Air trapped in a 6.8 bar filter holder is to be released by a finger-turned stem that also leads it into a hose of 5 mm bore. Heights are from the valve seat, a flat floor round a 2.5 mm hole in a 6.3 mm bore. The housing has an M7 × 0.75 thread from 2 to 8.6 mm and a smooth 7.6 mm bore up to 15.2 mm, and ends at 16 mm. A hexagon 5.9 mm from the stem's axis reaches up to 21.5 mm. The stem carries a soft packing with a 5.4 × 1.2 mm head and a 1.5 mm long pin, 2.6 mm thick with a 2.8 mm barb, and a 5 × 1.5 mm O-ring. The packing creeps, so nothing else may stop the stem. Steam reaches 121 °C, the stem comes out for cleaning, and 1,000 are made a year.

One hollow screw does both jobs, turned from 304 bar and then cross-drilled.

- **Tip:** 5.4 mm across, so air passes round it in the 6.3 mm bore. A 2.5 mm hole with an inner groove catches the packing's barb. The 1.2 mm cross hole lies 2.4 mm from the end, beyond the pin.
- **Thread:** 4.2 mm of M7 × 0.75. One turn lifts the packing by about 0.7 mm.
- **Neck:** 7.5 mm across, with a 5.1 mm groove that gives the O-ring a 17% squeeze. It starts 1 mm above the step in the housing, which leaves travel as the packing sets.
- **Collar:** knurled, 10.5 × 8 mm. It begins level with the hexagon's end, where fingers have more room.
- **Hose end:** three rounded beads of 6.6 mm on a 4.8 mm waist. The bore is 3 mm here and leaves 0.9 mm of wall.

The stem isn't captive, so it is removed only without pressure.

The model, in build123d:

```python
"""Vent stem; z = 0 at its end, behind the packing's head, 1.17 mm above the valve seat when shut.

SLEEVE_L, VALVE_SEAT_Z and STEM_Z are heights in the housing (the sleeve), from 1 mm below the valve seat.
"""

from math import cos, pi, radians, tan
from build123d import *

EDGE, BREAK = 0.5, 0.2  # chamfers on large and on small edges
COLLAR_KNURL_PITCH = 0.8
KNURL_DEPTH = 0.25
GROOVE_W, SEAL_PLAY = 2, 0.1  # width of the O-ring's groove, and the neck's play in its bore, on the diameter
SLEEVE_L = 17
VENT_D = 7
VENT_BORE = 2.5
VALVE_SEAT_Z = 1
SLEEVE_BORE = 7.6
STEM_TIP_L, STEM_THREAD_L, STEM_RELIEF_D, STEM_RELIEF_W, CROSS_D, CROSS_Z = 3.1, 4.2, 5.9, 1.1, 1.2, 2.4
PACKING_D, PACKING_T, PACKING_SQUEEZE = 5.4, 1.2, 0.03  # finger-tight
PIN_L = 1.5
PIN_BARB_D = 2.8
CATCH_D, CATCH_Z, CATCH_LEAD = PIN_BARB_D + 0.1, 0.8, 0.4  # groove in the stem for the pin's barb, and the lead-in to it
STEM_GROOVE_D = 5.1
GROOVE_LAND = 0.8
STEM_NECK_D, STEM_NECK_PROUD = SLEEVE_BORE - SEAL_PLAY, 5.5
COLLAR_D, COLLAR_L = 10.5, 8
BEAD_D, BEAD_WAIST, BEAD_PITCH, BEADS = 6.6, 4.8, 4.6, 3
BEAD_BORE, BEAD_BORE_L = 3, 24  # depth
STEM_Z = VALVE_SEAT_Z + PACKING_T - PACKING_SQUEEZE  # the stem's end in the sleeve, shut
NECK_Z = STEM_TIP_L + STEM_THREAD_L + STEM_RELIEF_W
COLLAR_Z = SLEEVE_L - STEM_Z + STEM_NECK_PROUD
BEAD_Z = COLLAR_Z + COLLAR_L
STEM_L = BEAD_Z + BEADS * BEAD_PITCH
STEM_VALVE = [(PACKING_D, 0), (PACKING_D, STEM_TIP_L), (VENT_D - 2 * EDGE, STEM_TIP_L), (VENT_D, STEM_TIP_L + EDGE), (VENT_D, NECK_Z),
              (STEM_NECK_D, NECK_Z + BREAK), (STEM_NECK_D, COLLAR_Z), (COLLAR_D - 2 * EDGE, COLLAR_Z), (COLLAR_D, COLLAR_Z + EDGE)]
STEM_COLLAR = [(COLLAR_D, BEAD_Z - EDGE), (COLLAR_D - 2 * EDGE, BEAD_Z), (BEAD_WAIST, BEAD_Z)]
STEM_MOUTH = [(VENT_BORE + 2 * CATCH_LEAD * tan(radians(30)), 0), (VENT_BORE, CATCH_LEAD)]
STEM_RELIEF = (STEM_RELIEF_D, NECK_Z - STEM_RELIEF_W, STEM_RELIEF_W)
STEM_GROOVE = (STEM_GROOVE_D, NECK_Z + GROOVE_LAND, GROOVE_W)  # the O-ring stays in its bore as long as the thread holds
STEM_CATCH = (CATCH_D, CATCH_Z, PIN_L - CATCH_Z)


def turned(outline, mode=Mode.ADD):
    """Revolves a closed outline of (diameter, z) about z, in the part that is being built."""
    with BuildSketch(Plane.XZ) as section:
        with BuildLine():
            Polyline([(d / 2, z) for d, z in outline], close=True)
        make_face()
    revolve(section.sketch, Axis.Z, mode=mode)


def groove(d, z, width, from_d):
    """Cuts a groove from the diameter from_d to d."""
    turned([(d, z), (from_d, z), (from_d, z + width), (d, z + width)], Mode.SUBTRACT)


def knurl(d, z, length, pitch):
    """Cuts a diamond knurl (DIN 82 RGE): points and crossings of grooves alternate on a grid round the band."""
    columns, rows = 2 * round(pi * d * cos(radians(30)) / pitch), round(length / pitch)
    grid = [[Vector(d / 2 - (0.01 if (i + j) % 2 else KNURL_DEPTH * pitch), 0, z + j * length / rows).rotate(Axis.Z, i * 360 / columns)
             for i in range(columns)] for j in range(rows + 1)]
    facets = [grid[0], grid[-1]]
    for j in range(rows):
        for i in range(columns):
            a, b, c, e = grid[j][i - 1], grid[j][i], grid[j + 1][i], grid[j + 1][i - 1]
            facets += [(a, b, c), (a, c, e)] if (i + j) % 2 else [(a, b, e), (b, c, e)]
    band = Solid(Shell([Face(Wire.make_polygon(facet)) for facet in facets]))
    add(Solid.make_cylinder(d, length, Plane.XY.offset(z)) - band, mode=Mode.SUBTRACT)


with BuildPart() as stem:
    with BuildSketch(Plane.XZ):
        with BuildLine():
            Polyline([(d / 2, z) for d, z in [(BEAD_WAIST, STEM_L), (VENT_BORE, STEM_L), *STEM_MOUTH[::-1], *STEM_VALVE, *STEM_COLLAR]])
            for z in [BEAD_Z + i * BEAD_PITCH for i in range(BEADS)]:
                ThreePointArc((BEAD_WAIST / 2, z), (BEAD_D / 2, z + BEAD_PITCH / 2), (BEAD_WAIST / 2, z + BEAD_PITCH))
        make_face()
    revolve(axis=Axis.Z)
    groove(*STEM_RELIEF, VENT_D)
    groove(*STEM_GROOVE, STEM_NECK_D)
    groove(*STEM_CATCH, 0)
    with Locations((0, 0, STEM_L)):
        Hole(BEAD_BORE / 2, BEAD_BORE_L)
    with Locations(Plane.YZ.shift_origin((0, 0, CROSS_Z))):
        Hole(CROSS_D / 2)
    knurl(COLLAR_D, COLLAR_Z, COLLAR_L, COLLAR_KNURL_PITCH)

result = stem.part
```
